- Closes the gear case of a robot vacuum's brush roller against dust and hair, and steadies one gear pin.
- Datum: roller axis on the case's rim plane; y back, z up, and "out" away from the case.
- Case rim: the band round five circles (y, z, radius): (0, 0, 12.26), (24, 2.8, 3.46), (12.4, 34, 12.86), (−7.5, 32.3, 3.56), (−14.5, 3.8, 3.56). Toward its foot, 13 mm further in, the case widens by 0.14 mm all round.
- Case bosses for 2.2 mm screws, level with the rim: at (24, 2.8), (−7.5, 32.3) and (−14.5, 3.8).
- Gear pin: 2 mm steel at (5.2, 14.3), fast in the case, standing 1.4 mm out of the rim. Its gears push on this end with up to 11 N.
- Gears end 0.3 mm inside the rim.
- Room: the robot's wall lies 9.6 mm out from the rim, screw heads included. The roller cover is nearer: its floor lies 12.5 mm below the roller axis, and its upright edge, which ends 6.7 mm below the axis, stands 5.2 mm out from the rim.
- Number: 200,000 a year.

The gears stay below the rim, so the lid can be a flat plate, moulded in ABS. It follows the case's outline and should stand 0.15 mm inside it, so that a small mismatch leaves no sharp edge overhanging. The lid's outline is taken from the case's foot, and up to the rim the case's draft takes off 13 x tan 0.6° = 0.14 mm. Drawn in by 0.15 mm, the lid would stand only 0.01 mm inside the rim, so it is drawn in by 0.3 mm, which leaves 0.16 mm.

The plate is 2.4 mm thick. That holds the pin over its whole 1.4 mm, where 11 N presses with 11 / (2 x 1.4) = 4 MPa, little for ABS. With screw heads of about 2 mm it also stays well clear of the robot's wall. The roller cover's edge ends below the heads, and the plate clears it by 5.2 - 2.4 = 2.8 mm. The cover's floor is closer: the plate reaches 12.1 mm below the roller axis, which leaves 12.5 - 12.1 = 0.4 mm.

The pin's hole is 2.04 mm, close enough to keep the pin upright. It is the only close hole. The three screw holes are 2.5 mm for 2.2 mm screws, so the pin locates the lid, and the screws clamp it and keep it from turning.

The part in FreeCAD (millimetres):

```python
"""Roller gear lid, drawn where it sits in the robot: the case's rim plane is at x = 99, the roller axis at y = -18, z = 17.7, and +x points out."""

import math
import FreeCAD as App
import Part
from FreeCAD import Vector

PLAY = 0.3
SMALL = 2.2  # thread-forming screws
CLEAR = {SMALL: 2.5}
ARM_PLATE = 2.4
ROLLER_STAGES = ((0.6, 13, 57), (0.8, 13, 25))
GEAR_H = 10
GEAR_PIN = 2
ROLLER = (-18, 17.7)
HOUSING_X = (-104, 86)
ROLLER_CHAIN = 20
CASE_LID_SCREWS = [(6, 20.5), (-25.5, 50), (-32.5, 21.5)]


def centres(stages):
    """How far each shaft of a gear train lies from its output, the motor's first."""
    steps = [m * (a + b) / 2 for m, a, b in stages]
    return [sum(steps[k:]) for k in range(len(steps) + 1)]


ROLLER_SHAFTS = [(ROLLER[0] + c * math.sin(math.radians(ROLLER_CHAIN)), ROLLER[1] + c * math.cos(math.radians(ROLLER_CHAIN))) for c in centres(ROLLER_STAGES)]


def hull(x, *circles, grow=0):
    """The outline of a band round circles (y, z, radius), which are listed anticlockwise."""
    rounds = [(Vector(x, y, z), r + grow) for y, z, r in circles]
    pairs = list(zip(rounds, rounds[1:] + rounds[:1]))
    normals = [math.atan2((b - a).z, (b - a).y) - math.acos((r - s) / (b - a).Length) for (a, r), (b, s) in pairs]
    rim = lambda centre, r, angle: centre + Vector(0, math.cos(angle), math.sin(angle)) * r
    edges = []
    for k, ((a, r), (b, s)) in enumerate(pairs):
        sweep = (normals[k] - normals[k - 1]) % math.tau
        edges.append(Part.Arc(*(rim(a, r, normals[k - 1] + sweep * f) for f in (0, 0.5, 1))).toShape())
        edges.append(Part.LineSegment(rim(a, r, normals[k]), rim(b, s, normals[k])).toShape())
    return Part.Face(Part.Wire(edges))


CASE_X = HOUSING_X[1]
ROLLER_GEAR_X = CASE_X + ARM_PLATE + PLAY
CASE_RIM = ROLLER_GEAR_X + GEAR_H + PLAY


def gear_case_outline(grow=0):
    a, b, c = CASE_LID_SCREWS
    return hull(CASE_RIM, (*ROLLER, 12.4), (*a, 3.6), (*ROLLER_SHAFTS[0], 13), (*b, 3.7), (*c, 3.7), grow=grow)


def hole(spot, d):
    return Part.makeCylinder(d / 2, ARM_PLATE, Vector(CASE_RIM, *spot), Vector(1, 0, 0))


part = gear_case_outline(-0.3).extrude(Vector(ARM_PLATE, 0, 0))  # the case's draft takes up 0.14 of this at the rim
part = part.cut([hole(ROLLER_SHAFTS[1], GEAR_PIN + 0.04), *[hole(spot, CLEAR[SMALL]) for spot in CASE_LID_SCREWS]])

result = part
Part.show(result)
```
